This is the fixed foot of a palletizing robot; everything above turns on it. Heights are from the underside of its feet, radii from the turning axis.

- Below: eight M24 bolts on an 800 mm circle, in pairs 7.5° either side of the diagonals, into steel pads. Round two opposite bolts, locating sleeves 32 mm across stand 9 mm out of the pads.
- Above: a reducer's output on a face at 236 mm, with a 200 mm pilot and twelve M16 threads on a 280 mm circle that open downward.
- A 40 mm pin turns with the robot at radius 280 mm, its end 220 mm up. It must be stopped just past 165° either way, and customers want to narrow the swing in 15° steps.
- Cables enter from behind through a 76 mm way, 85 mm up, from a box whose face is 385 mm behind the axis, and rise through the middle. Four M8 screws hold the box. A steel sleeve round the cables, 100 mm across with a flange of 130 x 6 mm, is pressed in from above.
- A 3 mm sheet cover, 670 mm across, closes the underside with eight M6 screws on a 640 mm circle. A pointer for the robot's zero needs two M4 threads, 12 mm apart.
- Loads: tipping about 11,000 N m, twist 7,300 N m; at the stop, up to 1,130 kg m² turning at 145°/s.
- Hosed-down halls. 600 a year.

The reducer's screws come from below and the cables turn upward inside, so the base has to be a hollow drum, open underneath. With four feet and ribs that is a natural sand casting, and 600 a year carry the pattern. Ductile iron takes the stop's blow better than grey iron.

The drum is 684 mm across with 20 mm walls and roof, and eight ribs carry the tipping load from the reducer's seat outward. The roof is 35 mm thick under the screws. Behind, the seat of the cables' box is solid and makes the wall 63 to 82 mm thick; the foundry must feed or chill it there, or it may shrink hollow under the box's threads. The ribs are up to 148 mm high, and between upright sides the core would tear as it leaves its box: so they taper by 1° a side, from 20 mm at the open edge to 25 mm at the roof, and their inner ends lean by 1.6°. Each corner foot is a bolting shelf between two gussets, so a hexagon key reaches both M24 bolts from above.

The motor can press the pin on with 7,300 / 0.28 = 26 kN, but a swing at full speed brings 0.5 x 1,130 x 2.53² = 3,600 J. If the pin bends by 25 mm in taking that, it presses with about 145 kN. A cast block at the rear meets it; its flanks run radially, so the pin lands square, at about 167°. Struck near its top, the block bears about 110 MPa at its foot, where the iron yields at some 320 MPa. Sixteen M12 threads at 15° steps take extra stops on ribs whose tops lie at 195 mm, 25 mm below the pin. One M12 screw does not hold such a blow: struck 35 mm above its 42 mm wide rib, a stop would pull on it with 145 x 35 / 21 = 240 kN, and even grade 12.9 breaks at 103 kN. The designer of the extra stops is therefore asked to let each span two ribs, whose threads stand 78 mm apart, with two M12 screws of grade 12.9. These alone would shear at 2 x 62 = 124 kN, so the stop must also have grooves that fit down over both ribs, which stand 9 mm above the drum: their sides then take the push, at about 150 MPa. The screw farther from the edge over which the stop tips, 99 mm away, is pulled with about 145 x 40 / 99 = 59 kN.

The model, in build123d:

```python
"""Base."""

import functools
import math
from collections import namedtuple
from build123d import *

X, Y, Z = Vector(1, 0, 0), Vector(0, 1, 0), Vector(0, 0, 1)
DOWN = (Align.CENTER, Align.CENTER, Align.MAX)
Facing = namedtuple("Facing", "name way points d stock island", defaults=(4, 0))
Flat = namedtuple("Flat", "name way points size stock along", defaults=(4, X))
Bore = namedtuple("Bore", "name way points steps lead", defaults=(1,))  # steps: (diameter, depth)
Drilled = namedtuple("Drilled", "name way points d depth head sink", defaults=(None, 0))  # head: counterbore (diameter, depth)
Tapped = namedtuple("Tapped", "name way points d length through pitch", defaults=(False, None))
Groove = namedtuple("Groove", "name way points d width")
Keyseat = namedtuple("Keyseat", "name way points length width depth")
COARSE = {3: 0.5, 4: 0.7, 5: 0.8, 6: 1, 8: 1.25, 10: 1.5, 12: 1.75, 16: 2, 20: 2.5, 24: 3}
DRILL_POINT = 140


def polar(r, angle, z=0):
    return Vector(r * math.cos(math.radians(angle)), r * math.sin(math.radians(angle)), z)


def ring(centre, pcd, angles, way=Z):
    """Points on a bolt circle round an axis along y or z."""
    return [Vector(centre) + (p if way.Z else Vector(p.X, 0, p.Y)) for p in (polar(pcd / 2, a) for a in angles)]


def spaced(count, first=0):
    return [first + 360 * k / count for k in range(count)]


DRAFT, STOCK = 1.5, 3
PILOT_PLAY = 0.12  # on the milled pilot in the base
MARK_SCREWS = 12
FOOT_R, FOOT_SPREAD = 400, 7.5
FOOT_BOLT = polar(FOOT_R, FOOT_SPREAD)
FOOT_ANGLES = [a + s * FOOT_SPREAD for a in spaced(4, 45) for s in (-1, 1)]
GUIDE_SLEEVE, GUIDE_IN = (25, 32, 14), 5  # two sleeves round diagonal bolts locate the base; how deep they sit in the pads
DRUM_R, DRUM_FOOT, DRUM_TOP, DRUM_WALL = 342, 18, 186, 20
NECK_R, NECK_TOP, NECK_UNDER = 195, 236, 201
FOOT_X, FOOT_Y, FOOT_TOP = 380, 360, 46
BASE_REAR, CABLE_Z = -385, 85
STOP_FACE = 238
STOP_TOP = 262
STOP_PADS = [s * a for a in range(30, 136, 15) for s in (-1, 1)]
SLEEVE_D, SLEEVE_FLANGE = 100, (130, 6)
WAIST_PILOT, WAIST_PCD = 200, 280
COVER_D = 670
COVER_T = 3
COVER_Z = DRUM_FOOT + COVER_T
BASE_FEET = Drilled("hold-down holes", Z, ring((0, 0, FOOT_TOP), 2 * FOOT_R, FOOT_ANGLES), 26, FOOT_TOP)
BASE_GUIDES = Bore("guide sleeve seats", -Z, ring((0, 0, 0), 2 * FOOT_R, FOOT_ANGLES[1::4]), [(GUIDE_SLEEVE[1], GUIDE_SLEEVE[2] - GUIDE_IN + 1)])
BASE_CARRIER = Drilled("carrier screw holes", Z, ring((0, 0, NECK_TOP), WAIST_PCD, spaced(12, 15)), 17.5, NECK_TOP - NECK_UNDER + 2)
BASE_CARRIER_SEATS = Facing("carrier screw seats", -Z, [(p.X, p.Y, NECK_UNDER) for p in BASE_CARRIER.points], 26)
BASE_COVER_TAPS = Tapped("bottom cover threads", -Z, ring((0, 0, COVER_Z), 640, spaced(8, 22.5)), 6, 12)
BASE_BOX_TAPS = Tapped("connector box threads", -X, [(BASE_REAR, y, z) for y in (-75, 75) for z in (96, 164)], 8, 18)
BASE_TOP = [
    Facing("reducer seat", Z, [(0, 0, NECK_TOP)], 2 * NECK_R + 10),
    Facing("bolt seats", Z, BASE_FEET.points, 48),
    Bore("pilot and sleeve bore", Z, [(0, 0, NECK_TOP)], [(WAIST_PILOT + PILOT_PLAY, 6), (SLEEVE_FLANGE[0] + 1, 6 + SLEEVE_FLANGE[1]), (SLEEVE_D, 39)])]
BASE_STOP_TAPS = Tapped("threads for extra stops", Z, ring((0, 0, DRUM_TOP + 9), 600, STOP_PADS), 12, 16)
BASE_JACKS = Tapped("jacking threads", Z, [(i * x, j * 330, FOOT_TOP + 2) for x in (305, 350) for i in (-1, 1) for j in (-1, 1)], 12, FOOT_TOP + 2 - DRUM_FOOT, True)
BASE_MARK_SEAT = Pos(-STOP_FACE, 0, DRUM_TOP - 6) * Rot(0, -DRAFT, 0) * Pos(0, 0, 72)  # the pointer stands upright on the waist stop
BASE_MARK = Tapped("zero mark threads", BASE_MARK_SEAT.x_axis.direction, [(BASE_MARK_SEAT * Pos(0, s * MARK_SCREWS / 2)).position for s in (-1, 1)], 4, 8)
BASE_UNDER = [
    Facing("feet", -Z, ring((0, 0, 0), 2 * FOOT_BOLT.X, spaced(4, 45)), 190),
    Facing("bottom cover seat", -Z, [(0, 0, COVER_Z)], COVER_D + 2),
    Flat("drain notch", -Z, [(0, DRUM_R - 10, DRUM_FOOT + 8)], (50, 22), 8, Y),
    BASE_CARRIER_SEATS, BASE_GUIDES, BASE_COVER_TAPS]
BASE_BOX_SEAT = Flat("connector box seat", -X, [(BASE_REAR, 0, 100)], (260, 170), 7, Y)
CABLE_WAY = 76


def bends(points):
    """The circles that round the inner corners (x, y, radius) of a chain; a hollow has a negative radius."""
    circles = []
    for a, b, c in zip(points, points[1:], points[2:]):
        corner = Vector(*b[:2])
        back, on = (Vector(*a[:2]) - corner).normalized(), (Vector(*c[:2]) - corner).normalized()
        centre = corner + (back + on).normalized() * b[2] / math.sin(math.radians(back.get_angle(on)) / 2)
        circles.append((centre.X, centre.Y, math.copysign(b[2], on.cross(back).Z)))
    return circles


def rounded(corners):
    """The circles of a closed polygon with rounded corners, counter-clockwise."""
    area = sum(a[0] * b[1] - a[1] * b[0] for a, b in zip(corners, corners[1:] + corners[:1]))
    corners = corners if area > 0 else corners[::-1]
    return bends([corners[-1], *corners, corners[0]])


def oblong(x0, x1, y0, y1, r):
    return rounded([(x0, y0, r), (x1, y0, r), (x1, y1, r), (x0, y1, r)])


def belt(circles, inset=0):
    """A sketch whose outline runs counter-clockwise round circles (x, y, radius), tangent to each."""
    circles = [(Vector(x, y), r - inset) for x, y, r in circles]
    with BuildSketch() as sketch:
        if len(circles) == 1:
            with Locations(circles[0][0]):
                Circle(circles[0][1])
        else:
            spans = []
            for (a, ra), (b, rb) in zip(circles, circles[1:] + circles[:1]):
                out = (b - a).normalized().rotate(Axis.Z, -math.degrees(math.acos((ra - rb) / (b - a).length)))
                spans.append((a + out * ra, b + out * rb))
            with BuildLine():
                for (start, end), (following, _) in zip(spans, spans[1:] + spans[:1]):
                    Line(start, end)
                    TangentArc(end, following, tangent=end - start)
            make_face()
    face = sketch.sketch.face()
    return face if face.normal_at().Z > 0 else -face


def pad(circles, height, edge=0, plane=Plane.XY, draft=DRAFT, inset=0):
    """A drafted body that stands on a plane, with its top edge rounded."""
    with BuildPart() as body:
        loft([belt(circles, inset), Pos(0, 0, height) * belt(circles, inset + height * math.tan(math.radians(draft)))], ruled=True)
        if edge:
            fillet(body.faces().sort_by(Axis.Z)[-1].edges(), edge)
    return body.part.moved(plane.location)


def slab(circles, half, edge=0, plane=Plane.XY, draft=DRAFT, inset=0):
    """A body drafted both ways from its parting plane."""
    with BuildPart() as body:
        add(pad(circles, half, edge, draft=draft, inset=inset))
        mirror(about=Plane.XY)
    return body.part.moved(plane.location)


def recess(circles, floor, side, edge=4, reach=30, draft=4):
    """A drafted pocket that opens upward (1) or downward (-1) from z = floor, where it has the given outline."""
    return slab(circles, reach, edge, Plane.XY.offset(floor + side * reach), draft, -reach * math.tan(math.radians(draft)))


def section(profile):
    """The half section (radius, z) of a turned piece."""
    with BuildSketch(Plane.XZ) as sketch:
        with BuildLine():
            Polyline(*profile, close=True)
        make_face()
    return sketch.sketch


def pitch_of(tapped):
    return tapped.pitch or COARSE[tapped.d]


def cutter(f):
    """What one machined feature takes away, with z along its way."""
    point = lambda d: d / 2 / math.tan(math.radians(DRILL_POINT / 2))
    with BuildPart() as tool:
        if isinstance(f, Facing):
            revolve(section([(f.island / 2, 0), (f.d / 2, 0), (f.d / 2, f.stock), (f.island / 2, f.stock)]), Axis.Z)
        elif isinstance(f, Flat):
            with BuildSketch():
                RectangleRounded(*f.size, 10)
            extrude(amount=f.stock)
        elif isinstance(f, Keyseat):
            with BuildSketch():
                SlotOverall(f.length, f.width)
            extrude(amount=-f.depth)
        elif isinstance(f, Groove):
            Cylinder(f.d / 2, f.width, align=DOWN)
        elif isinstance(f, Bore):
            for d, depth in f.steps:
                Cylinder(d / 2, depth, align=DOWN)
            if f.lead:
                Cone(f.steps[0][0] / 2, f.steps[0][0] / 2 + f.lead, f.lead, align=DOWN)
        elif isinstance(f, Drilled):
            Cylinder(f.d / 2, f.depth, align=DOWN)
            with Locations((0, 0, -f.depth)):
                Cone(0, f.d / 2, point(f.d), align=DOWN)
            if f.head:
                Cylinder(f.head[0] / 2, f.head[1], align=DOWN)
            if f.sink:
                Cone(0, f.sink / 2, f.sink / 2, align=DOWN)
        else:
            Cylinder(f.d / 2, f.length, align=DOWN)
            if not f.through:
                core, depth = f.d - pitch_of(f), f.length + 3 * pitch_of(f)
                revolve(section([(0, 0), (core / 2, 0), (core / 2, -depth), (0, -depth - point(core))]), Axis.Z)
    return tool.part


def machine(*features):
    """Cuts machined features into the part that is being built."""
    tools = []
    for f in features:
        along = f.along if isinstance(f, Flat) else Z if isinstance(f, Keyseat) else None
        tool = cutter(f)
        tools += [tool.moved(Plane(origin=p, x_dir=along, z_dir=f.way).location) for p in f.points]
    if tools:
        add(tools, mode=Mode.SUBTRACT)


def base_foot(top_x):
    """A corner foot: a bolting shelf between two gussets."""
    with BuildPart() as foot:
        low = rounded([(185, 185, 12), (FOOT_X, 185, 14), (FOOT_X, FOOT_Y, 24), (185, FOOT_Y, 14)])
        high = rounded([(186, 187, 12), (top_x, 189, 14), (top_x, 326, 24), (189, 326, 14)])
        shelf = belt(low, (FOOT_TOP - DRUM_FOOT) * math.tan(math.radians(DRAFT)))
        loft([Pos(0, 0, DRUM_FOOT) * belt(low), Pos(0, 0, FOOT_TOP) * shelf, Pos(0, 0, DRUM_TOP - 2) * belt(high)], ruled=True)
        fillet(foot.faces().sort_by(Axis.Z)[-1].edges(), 9)
        add(recess(rounded([(204, 450, 12), (204, 292, 22), (292, 204, 22), (450, 204, 12), (450, 450, 12)]), FOOT_TOP + 2, 1, 5, 150, 1.5), mode=Mode.SUBTRACT)
        root = pad(rounded([(262, 197, 7), (285, 132, 7), (314, 197, 7)]), DRUM_TOP - DRUM_FOOT - 14, 2, Plane.XY.offset(DRUM_FOOT))  # where a gusset meets the drum
        add([root, root.mirror(Plane(origin=(0, 0, 0), z_dir=X - Y))])
        sole = [(*tuple(polar(FOOT_R, 45 + s * FOOT_SPREAD))[:2], 38) for s in (-1, 1)]
        add(pad(sole, DRUM_FOOT + STOCK, draft=3).mirror(Plane.XY.offset(DRUM_FOOT / 2)))
    return foot.part


@functools.cache
def base_body():
    floor = Plane.XY.offset(DRUM_FOOT)
    with BuildPart() as body:
        add(pad([(0, 0, DRUM_R)], DRUM_TOP - DRUM_FOOT, 16, floor))
        add(pad([(0, 0, NECK_R + 2)], NECK_TOP + STOCK - DRUM_TOP, plane=Plane.XY.offset(DRUM_TOP)))
        fillet([e for e in body.edges().filter_by(GeomType.CIRCLE) if abs(e.radius - NECK_R - 2) < 0.1], 12)
        for foot in (base_foot(318), base_foot(FOOT_X - 5).mirror(Plane.YZ)):
            add([foot, foot.mirror(Plane.XZ)])
        add(pad(oblong(BASE_REAR - 5.5, -290, -110, 110, 14), DRUM_TOP - DRUM_FOOT - 3, 6, floor, 1.1))  # seat of the connector box
        top = Plane.XY.offset(DRUM_TOP - 6)
        rib = pad(oblong(232, 324, -21, 21, 6), 15, 2, top, 5)
        add([rib.rotate(Axis.Z, a) for a in STOP_PADS])
        add(pad(rounded([(-332, -52, 14), (-STOP_FACE, -38, 14), (-STOP_FACE, 38, 14), (-332, 52, 14)]), STOP_TOP - DRUM_TOP + 6, 5, top))  # waist stop
        add(pad(oblong(-372, -322, 70, 104, 6), 30, 2, Plane.XY.offset(DRUM_TOP - 12)))  # boss for the rating plate
    return body.part


def base_rib():
    """A rib of the hollow, along x. Its sides taper by 1 degree, from 20 mm at the open edge, and its inner end leans, so that the core leaves its box whole."""
    outline = rounded([(180, 190, 5), (180, 150, 20), (305, 70, 30), (307, 0, 5), (350, 0, 5), (350, 190, 5)])
    with BuildPart() as rib:
        add(pad(outline, 20, 3).moved(Pos(0, DRUM_FOOT, 10) * Rot(1, 0, 0) * Pos(0, -DRUM_FOOT, -20)))
        split(bisect_by=Plane.XY)
        mirror(about=Plane.XY)
    return rib.part.moved(Plane.XZ.location)


@functools.cache
def base_room():
    """The hollow under the drum, with eight ribs"""
    with BuildPart() as room:
        add(pad([(0, 0, DRUM_R - DRUM_WALL)], DRUM_TOP - DRUM_WALL - DRUM_FOOT, 16, Plane.XY.offset(DRUM_FOOT)))
        add(pad([(0, 0, NECK_R - 22)], 49, 8, Plane.XY.offset(NECK_UNDER - 51)))
        rib = base_rib()
        add([rib.rotate(Axis.Z, a) for a in spaced(8, 22.5)], mode=Mode.SUBTRACT)
        add(pad(rounded([(-312, -30, 12), (-258, -22, 12), (-258, 22, 12), (-312, 30, 12)]), 100, 8, Plane.XY.offset(STOP_TOP - 120)))  # inside the waist stop
        extrude(Plane.YZ.offset(-300) * belt([(0, CABLE_Z, CABLE_WAY / 2)]), -140)
        add(pad([(0, 0, SLEEVE_D / 2 - 4)], 90, plane=Plane.XY.offset(NECK_UNDER - 10)))
    return room.part


with BuildPart() as base:
    add(base_body())
    add(base_room(), mode=Mode.SUBTRACT)
    machine(*BASE_UNDER, *BASE_TOP, BASE_CARRIER, BASE_BOX_SEAT, BASE_BOX_TAPS, BASE_FEET, BASE_STOP_TAPS, BASE_JACKS, BASE_MARK)

result = base.part
```
